This part carries a whole robot arm on its mounting disc. Heights run from the disc's top; 0° is to the right.

- **Disc:** spigot 109.92 across, 3 high; six M6 threads, 14 deep, on a 128 circle from 0°; a 5 mm dowel at 30° on it, 5 high.
- **First joint:** a plug 98.97 across and 15 long, its end at 73. Nine mm above that end are 24 radial M3 threads, from 7.5°, and a 4 mm dowel at 0° that stands out 3.5.
- **Round the plug:** cover rings of 109 bore slide on. From 85.5 upward a housing bored 110.2 turns, and from 95 the gear.
- **Supply socket:** at 90°, height 30; 16.6 mm body, 30 mm flange, four M3 on a 24 circle.

Loads: 250 N·m overturning, 200 N·m twist. Splashes, 0 to 45 °C. Make 400 yearly.

A hollow cone from 142 mm at the foot to 115 at the top joins the two circles. I sand cast it in A356 round a core: 400 a year pays for a pattern, and milling from solid would waste most of a block.

The M6 heads must be reached from above. Their 10.5 mm counterbores run down parallel to the axis, leave 7 mm under each head, and break out of the cone as six flutes. Each flute's lower end is rounded so that no foil of metal remains.

On top stands a collar with a 99 bore, 5 mm wall and 17 mm length, which ends short of the gear. Its 24 countersinks lie 0.1 mm nearer the floor than the plug's threads, so the screws pull the plug down. A 4.06 mm slot, open upward, takes the dowel.

The socket sits on a flat 62 mm from the axis, between two flutes, where about 11 mm of wall holds the M3 threads.

The part in FreeCAD (millimetres):

```python
"""Base."""

import math
import FreeCAD as App
import Part
from FreeCAD import Vector

LEAD_IN = 0.5  # chamfer on bores, plugs and spigots
SLIP = 0.02  # play of the disc's dowel in its hole, on the diameter
REAM_ROOM = 0.6  # drilled hole under a machine reamer
PITCH = {2: 0.4, 2.5: 0.45, 3: 0.5, 4: 0.7, 5: 0.8, 6: 1, 8: 1.25}
CLEARANCE, FINE_CLEARANCE = {2: 2.4, 2.5: 2.9, 3: 3.4, 4: 4.5, 5: 5.5, 6: 6.6, 8: 9}, {2.5: 2.7, 3: 3.2}  # ISO 273
COUNTERBORE = {2.5: 5, 3: 6, 4: 8, 6: 10.5}
COUNTERSINK = {2.5: 5.8, 3: 6.6}


class LARGE_SEAT:
    collar = 54.5
    plug = 49.5
    throat = 47
    length = 17
    screw_at = 9
    count = 24
    d = 3
    pin = 4


DRAW = 0.1  # the countersinks lie so much nearer the floor than the threads lie to the plug's end: every cone draws the plug down
PIN_PLAY = 0.06


class DISC:
    spigot = 55
    spigot_height = 3


class BASE:
    r = 71
    foot = 4
    height = 73
    top = 57.5
    inside = 53.5
    bolt_circle = 64
    bolts = 6
    bolt_seat = 7
    flute_end = 13.5
    flute_d = 5
    pin_angle = 30
    pin = 5
    pin_out = 5


class BASE_SOCKET:  # behind, between two flutes
    angle = 90
    z = 30
    face = 62
    d = 17
    thick = 2.5
    spot = 31
    circle = 12
    screws = 4
    screw = 8


def tan(angle):
    return math.tan(math.radians(angle))


def polar(r, angle):
    return r * math.cos(math.radians(angle)), r * math.sin(math.radians(angle))


def spaced(count, half=False):
    return [360 * (k + half / 2) / count for k in range(count)]


def half_section(corners):
    """The half section of a round piece, from corners (r, z) or (r, z, edge): the edge is a chamfer."""
    points = []
    for k, corner in enumerate(corners):
        point = Vector(corner[0], 0, corner[1])
        if len(corner) == 3:
            for other in (corners[k - 1], corners[(k + 1) % len(corners)]):
                along = Vector(other[0], 0, other[1]) - point
                points.append(point + along * (corner[2] / along.Length))
        else:
            points.append(point)
    return Part.Face(Part.makePolygon(points + points[:1]))


def turned(corners):
    return half_section(corners).revolve(Vector(0, 0, 0), Vector(0, 0, 1), 360)


def drilled_depth(d, thread):
    return thread + 2 * PITCH[d]


def tapped(d, thread):
    """A blind tapped hole that runs down from z = 0, with the drill's run-out and point."""
    core, depth = (d - PITCH[d]) / 2, drilled_depth(d, thread)
    return turned([(0, 1), (d / 2, 1), (d / 2, -thread), (core, -thread), (core, -depth), (0, -depth - core * tan(20))])


def thread_for(d, reach):
    """Depth of thread for a screw that goes in by reach."""
    return round(reach + 1.6 * PITCH[d], 1)


def on_circle(r, angles, z=0, down=False):
    return [App.Placement(Vector(*polar(r, angle), z), App.Rotation(Vector(1, 0, 0), 180 * down)) for angle in angles]


def radial(r, angles, z):
    """Places on a cylinder, each with its z pointing outward."""
    outward = App.Placement(Vector(r, 0, z), App.Rotation(Vector(0, 1, 0), 90))
    return [App.Placement(Vector(0, 0, 0), App.Rotation(Vector(0, 0, 1), angle)) * outward for angle in angles]


def placed(shape, places):
    return [shape.transformed(place.toMatrix()) for place in places]


def collar_outline(seat):
    return [(seat.plug, 0), (seat.collar, 0), (seat.collar, seat.length, LEAD_IN), (seat.plug, seat.length, LEAD_IN)]


def slot_floor(seat):
    return seat.screw_at - seat.pin / 2 - 0.5


def countersinks(seat, r):
    return radial(r, spaced(seat.count, half=True), seat.screw_at - DRAW)


def make_collar(seat):
    """The collar with its countersinks and dowel slot, standing on z = 0."""
    hole, sink = FINE_CLEARANCE[seat.d] / 2, COUNTERSINK[seat.d] / 2 + 1
    depth = seat.collar - seat.plug + 2
    screw_hole = turned([(0, 0), (sink, 0), (hole, hole - sink), (hole, -depth), (0, -depth)])
    width = seat.pin + PIN_PLAY
    slot = Part.makeBox(16, width, seat.length, Vector(seat.plug - 8, -width / 2, slot_floor(seat)))
    collar = turned(collar_outline(seat))
    return collar.cut(placed(screw_hole, countersinks(seat, seat.collar + 1))).cut(slot)


def pin_hole(d, depth, run_out=0.1):
    """A reamed dowel hole that runs down from z = 0; the drill goes deeper by run_out."""
    core = d / 2 - 0.1
    return turned([(0, 1), (d / 2, 1), (d / 2, -depth), (core, -depth), (core, -depth - run_out), (0, -depth - run_out - core * tan(20))])


def base_outline():
    b, register = BASE, DISC.spigot_height + 1
    return [(DISC.spigot, 0, LEAD_IN), (b.r, 0, LEAD_IN), (b.r, b.foot), (b.top, b.height), (LARGE_SEAT.throat, b.height), (b.inside, register), (DISC.spigot, register)]


def flute_ends():
    """The lowest point of each flute, with z square to the cone."""
    slope = (BASE.r - BASE.top) / (BASE.height - BASE.foot)
    tilt = App.Placement(Vector(0, 0, 0), App.Rotation(Vector(0, 1, 0), -math.degrees(math.atan(slope))))
    return [place * tilt for place in radial(BASE.r - slope * (BASE.flute_end - BASE.foot), spaced(BASE.bolts), BASE.flute_end)]


BASE_SOCKET_PLACE = radial(BASE_SOCKET.face, [BASE_SOCKET.angle], BASE_SOCKET.z)[0]
SOCKET_ANGLES, SOCKET_THREAD = spaced(BASE_SOCKET.screws, half=True), thread_for(3, BASE_SOCKET.screw - BASE_SOCKET.thick)

b = BASE
part = turned(base_outline())

# The flutes are the bolts' counterbores, breaking out of the cone
bolt, head, seat_depth = CLEARANCE[6] / 2, COUNTERBORE[6] / 2, b.height - b.bolt_seat
flute = turned([(0, 1), (head, 1), (head, -seat_depth), (bolt, -seat_depth), (bolt, -b.height - 1), (0, -b.height - 1)])
part = part.cut(placed(flute, on_circle(b.bolt_circle, spaced(b.bolts), b.height)))
flute_end = Part.makeCylinder(b.flute_d / 2, 4, Vector(0, 0, -3))  # rounded, so that no foil is left
part = part.cut(placed(flute_end, flute_ends()))

dowel_hole = pin_hole(b.pin + SLIP, b.pin_out + 1, REAM_ROOM)
part = part.cut(placed(dowel_hole, on_circle(b.bolt_circle, [b.pin_angle], 0, down=True)))

spot = Part.makeCylinder(BASE_SOCKET.spot / 2, 10)
part = part.cut(placed(spot, [BASE_SOCKET_PLACE]))
socket_hole = Part.makeCylinder(BASE_SOCKET.d / 2, 21, Vector(0, 0, -20))
part = part.cut(placed(socket_hole, [BASE_SOCKET_PLACE]))
screw_places = [BASE_SOCKET_PLACE * place for place in on_circle(BASE_SOCKET.circle, SOCKET_ANGLES)]
part = part.cut(placed(tapped(3, SOCKET_THREAD), screw_places))

collar = make_collar(LARGE_SEAT).translated(Vector(0, 0, b.height))
result = part.fuse(collar).removeSplitter()
Part.show(result)
```
